Heights in mm above the control deck, on the dial's axis.

- The user turns it to set a mower's cutting height, in clicks of 36°.
- Below it: a steel washer, 14 × 20, top at 7.
- It drives a shaft with a hexagon 11 across flats that reaches up to 16.6. A 4.2 × 13 screw from above holds the two together.
- A greased 5 mm ball, at radius 26, is pushed up against it with about 11 N; the contact track lies at 15.
- The cutter's weight turns it back with 0.064 N m.
- A raised scale on the deck, with sunk ticks, starts at radius 36.5 and must stay visible.
- A snap-in cap, 49.5 across and 1.3 thick, hides the screw; its two hooks stand at radius 16.
- Abuse: 85 N at the rim against an end stop.
- Full sun, rain, wet hands. 20,000 a year.

It lives in full sun, so it is moulded in ASA.

- Diameter 70 stays inside the scale and gives a long lever. The rim has 36 flutes 0.9 deep for wet fingers.
- The skirt comes down to 2 above the deck and covers ball and washer from rain.
- Underneath, a ring 2.6 wide carries ten notches 1.2 deep, one every 36°. Their 26° flanks resist with 11 × tan 26° × 26 = about 0.14 N m before friction. That is twice the cutter's pull, and only 4 N at the rim.
- The hexagonal socket takes the abuse: 3 N m over a length of 9.6 presses with about 16 MPa.
- The screw's head sits in a recess at 19. Above it a shallow pocket takes the cap just below the rim, with a slot and a catch for each hook.

The model, in build123d:

```python
"""Height dial. z runs up from the ground, and the control deck lies at z = 197."""

from math import cos, radians, sin, tan
from build123d import *

CUT = Mode.SUBTRACT
DIAL_D = 70
DIAL_Z = (199, 221)
FLUTES = 36
CLICK = 36
DIAL_FACE_D = 49.5
DIAL_FACE_Z, FACE_HOOK_R, FACE_CATCH_Z = (219.6, 220.9), 16, 209
DIAL_FOOT = 204
DIAL_HEX = 11
DIAL_SEAT = 216
DETENT_R = 26
DETENT_Z = 212
NOTCH_DEEP = 1.2
NOTCH_FLANK = 26


def polar(r, angle):
    return (r * cos(radians(angle)), r * sin(radians(angle)))


def ring_of(r, count, start=0):
    return [polar(r, start + 360 * k / count) for k in range(count)]


def outline(points, radius=0):
    """A flat face through corners (x, y) or (x, y, radius)."""
    if sum(a[0] * b[1] - b[0] * a[1] for a, b in zip(points, [*points[1:], points[0]])) < 0:
        points = points[::-1]
    face = Face(Wire.make_polygon([p[:2] for p in points]))
    for p in points:
        if r := p[2] if len(p) > 2 else radius:
            face = face.fillet_2d(r, [face.vertices().sort_by_distance((p[0], p[1], 0))[0]])
    return face


def inset(points, by):
    """The corners (x, y, radius) of an outline, moved inward."""
    turn = 1 if sum(a[0] * b[1] - b[0] * a[1] for a, b in zip(points, [*points[1:], points[0]])) > 0 else -1
    moved = []
    for a, b, c in zip([points[-1], *points], points, [*points[1:], points[0]]):
        u, v = (Vector(q[0] - p[0], q[1] - p[1]).normalized() for p, q in ((a, b), (b, c)))
        shift = Vector(-u.Y - v.Y, u.X + v.X) * (turn * by / (1 + u.dot(v)))
        convex = 1 if u.cross(v).Z * turn > 0 else -1
        moved.append((b[0] + shift.X, b[1] + shift.Y, max(b[2] - convex * by, 0.4) if len(b) > 2 and b[2] else 0))
    return moved


def box(x0, x1, y0, y1, radius=0):
    return [(x0, y0, radius), (x1, y0, radius), (x1, y1, radius), (x0, y1, radius)]


def prism(corners, z0, z1, draft=1.0):
    """The outline at z0, drawn to z1 and narrowing by the draft on the way."""
    if not draft:
        return Solid.extrude(outline(corners).moved(Pos(0, 0, z0)), (0, 0, z1 - z0))
    ends = (outline(corners).moved(Pos(0, 0, z0)), outline(inset(corners, abs(z1 - z0) * tan(radians(draft)))).moved(Pos(0, 0, z1)))
    return Solid.make_loft([end.outer_wire() for end in ends], ruled=True)


def turned(profile, at=(0, 0)):
    """A profile of (radius, z) or (radius, z, corner radius), revolved about z."""
    return Solid.revolve(Plane.XZ * outline(profile), 360, Axis.Z).moved(Location((at[0], at[1], 0), (0, 0, 53)))


def spun(shape, count, start=0):
    return [shape.rotate(Axis.Z, start + 360 * k / count) for k in range(count)]


def hexagon(flats):
    return [(*p, 0) for p in ring_of(flats / 2 / cos(radians(30)), 6)]


(low, high), r, face = DIAL_Z, DIAL_D / 2, DIAL_FACE_D / 2 + 0.25
with BuildPart() as dial:
    add(turned([(r, low), (r - 0.4, high - 1.5), (r - 1.9, high), (face + 0.2, high), (face, DIAL_FACE_Z[0]), (4.9, DIAL_FACE_Z[0]), (4.7, DIAL_SEAT), (2.3, DIAL_SEAT), (2.3, DIAL_FOOT), (8.9, DIAL_FOOT), (9.1, high - 3.5),
                (DETENT_R - 1.5, high - 3.5), (DETENT_R - 1.3, DETENT_Z), (DETENT_R + 1.3, DETENT_Z), (DETENT_R + 1.5, high - 3.5), (r - 3.3, high - 3.5), (r - 2.9, low)]))
    add(spun(Solid.make_cylinder(2.2, 30, Plane((r + 1.3, 0, low - 2), z_dir=(-0.02, 0, 1))), FLUTES, 5), mode=CUT)
    # Catches and slots for the cap's hooks, hexagonal socket for the shaft and notches for the ball
    add(spun(prism(box(FACE_HOOK_R + 0.3, FACE_HOOK_R + 2, -3.4, 3.4), high - 3, FACE_CATCH_Z, 0.55), 2, 90))
    add(spun(prism(box(FACE_HOOK_R - 2.6, FACE_HOOK_R + 0.25, -2.9, 2.9), high - 1, high - 4, 0.6), 2, 90), mode=CUT)
    half = (NOTCH_DEEP + 1) / tan(radians(NOTCH_FLANK))
    notch = Plane.YZ.location * prism([(-half, DETENT_Z - 1), (half, DETENT_Z - 1), (0, DETENT_Z + NOTCH_DEEP)], DETENT_R - 3, DETENT_R + 3, 0)
    add([prism(hexagon(DIAL_HEX + 0.25), DIAL_FOOT, DIAL_SEAT - 2.4, 0.6), *spun(notch, 360 // CLICK)], mode=CUT)

result = dial.part
```
